This is the front and both sides of a wall-hung guard round a hot 100 W resistor element, cooled by natural draught. Distances are from the wall, the centre line (x) and the guard's mid-height (z).

- Fits over end plates 90.6 wide whose front faces lie 93 from the wall. Their lips are flat from z = ±115.5 to ±126.5.
- 3.2 mm rivets: front at x = ±27.5, z = ±122.5; each side 13 from the wall, at z = ±122.5 and -44.5.
- The element is 60 wide, 21 to 51 from the wall, from z = -32.5 to 100.5. Air must reach it from the front and both sides.
- Below z = -56.5 lie live terminals: no openings there.
- No opening may pass a 12.5 mm ball.
- The left side needs a hot-surface mark that cannot peel off.
- Outside limits: 105 wide, 105 deep.
- 3,000 a year, without dedicated press tools.

One U of 1 mm galvanised steel covers all three faces with two folds. It is 93 wide and 94 deep outside, which leaves 0.2 mm a side over the end plates for the rivets to draw shut. At 253 long it stops where the lips' flats end.

Each face has 22 slots of 10.5 x 30.5 mm. The width keeps the ball out, and one turret tool punches all 66. They are staggered, with 1.5 mm webs, wider than the sheet is thick so that they survive punching. The pattern runs from z = -48 to 110, so air enters below the element and leaves above it, while the terminal bay stays closed. On the sides it is centred 37 from the wall, level with the element.

The warning triangle is three stamped strokes, 0.2 deep, with open corners. It cannot peel off, but it is only an outline: the heat symbol inside it is still missing. I punch from the show face so that burrs lie inside. The U is as deep as it is wide, so the folds need a gooseneck punch.

The part in CadQuery (millimetres):

```python
"""Cover."""

import math

import cadquery as cq

T, BEND_R = 1, 1  # galvanised sheet, inside radius of its bends
WIDTH, DEPTH, LENGTH = 93, 94, 257
BOTTOM = 24
MIDDLE = BOTTOM + LENGTH / 2
COVER_L = 253
SLOT_W, SLOT_L, SLOT_R = 10.5, 30.5, 2.5
SLOT_PITCH, SLOT_COLUMNS = (12, 32), (4, 5, 4, 5, 4)
SLOTS_Z, SIDE_SLOTS_Y = 183.5, -37
RIVET_HOLE = 3.4
RIVET_IN = 6
FRONT_RIVET_X = 27.5
SIDE_RIVET_Y = -13
SHELF_Z = 96
SUPPORT_RIVET_UP = 12
SIGN_W = 17.5
SIGN_H = 14.5
SIGN = [(-SIGN_W / 2, 0), (SIGN_W / 2, 0), (0, SIGN_H)]
SIDE_SIGN_AT, STROKE, STROKE_DEPTH = (-40, 63), (13, 0.8), 0.2  # three strokes with open corners


def staggered(counts, across, along):
    """Centres of a brick pattern: rows of the given counts, each one centred."""
    return [((i - (len(counts) - 1) / 2) * across, (j - (n - 1) / 2) * along) for i, n in enumerate(counts) for j in range(n)]


def stroke_location(start, end):
    """Place of a stroke, midway along one side of the sign."""
    x = SIDE_SIGN_AT[0] + (start[0] + end[0]) / 2
    y = SIDE_SIGN_AT[1] - MIDDLE + (start[1] + end[1]) / 2
    angle = math.degrees(math.atan2(end[1] - start[1], end[0] - start[0]))
    return cq.Location(cq.Vector(x, y, 0), cq.Vector(0, 0, 1), angle)


SLOTS = [(u, v + SLOTS_Z - MIDDLE) for u, v in staggered(SLOT_COLUMNS, *SLOT_PITCH)]
END_RIVET_ZS = [s * (LENGTH / 2 - RIVET_IN) for s in (-1, 1)]
SIDE_RIVET_ZS = END_RIVET_ZS + [SHELF_Z + SUPPORT_RIVET_UP - MIDDLE]
STROKES = [stroke_location(a, b) for a, b in zip(SIGN, SIGN[1:] + SIGN[:1])]
FRONT_RIVETS = [(s * FRONT_RIVET_X, z) for z in END_RIVET_ZS for s in (-1, 1)]

inside = (
    cq.Workplane("XY", origin=(0, T - DEPTH, 0))
    .box(WIDTH - 2 * T, DEPTH - T, COVER_L, centered=(True, False, True))
    .edges("|Z and <Y")
    .fillet(BEND_R)
)
cover = (
    cq.Workplane("XY", origin=(0, -DEPTH, 0))
    .box(WIDTH, DEPTH, COVER_L, centered=(True, False, True))
    .edges("|Z and <Y")
    .fillet(BEND_R + T)
    .cut(inside)
)

# front
front = cq.Workplane("XZ", origin=(0, -DEPTH, 0))
front_slots = front.pushPoints(SLOTS).rect(SLOT_W, SLOT_L).extrude(-T, combine=False).edges("|Y").fillet(SLOT_R)
front_rivets = front.pushPoints(FRONT_RIVETS).circle(RIVET_HOLE / 2).extrude(-T, combine=False)
cover = cover.cut(front_slots).cut(front_rivets)

# both sides
side_slots = (
    cq.Workplane("YZ")
    .pushPoints([(SIDE_SLOTS_Y + u, z) for u, z in SLOTS])
    .rect(SLOT_W, SLOT_L)
    .extrude(WIDTH, both=True)
    .edges("|X")
    .fillet(SLOT_R)
)
side_rivets = (
    cq.Workplane("YZ")
    .pushPoints([(SIDE_RIVET_Y, z) for z in SIDE_RIVET_ZS])
    .circle(RIVET_HOLE / 2)
    .extrude(WIDTH, both=True)
)
cover = cover.cut(side_slots).cut(side_rivets)

strokes = cq.Workplane("YZ", origin=(-WIDTH / 2, 0, 0)).pushPoints(STROKES).rect(*STROKE).extrude(STROKE_DEPTH)
cover = cover.cut(strokes)

result = cover
```
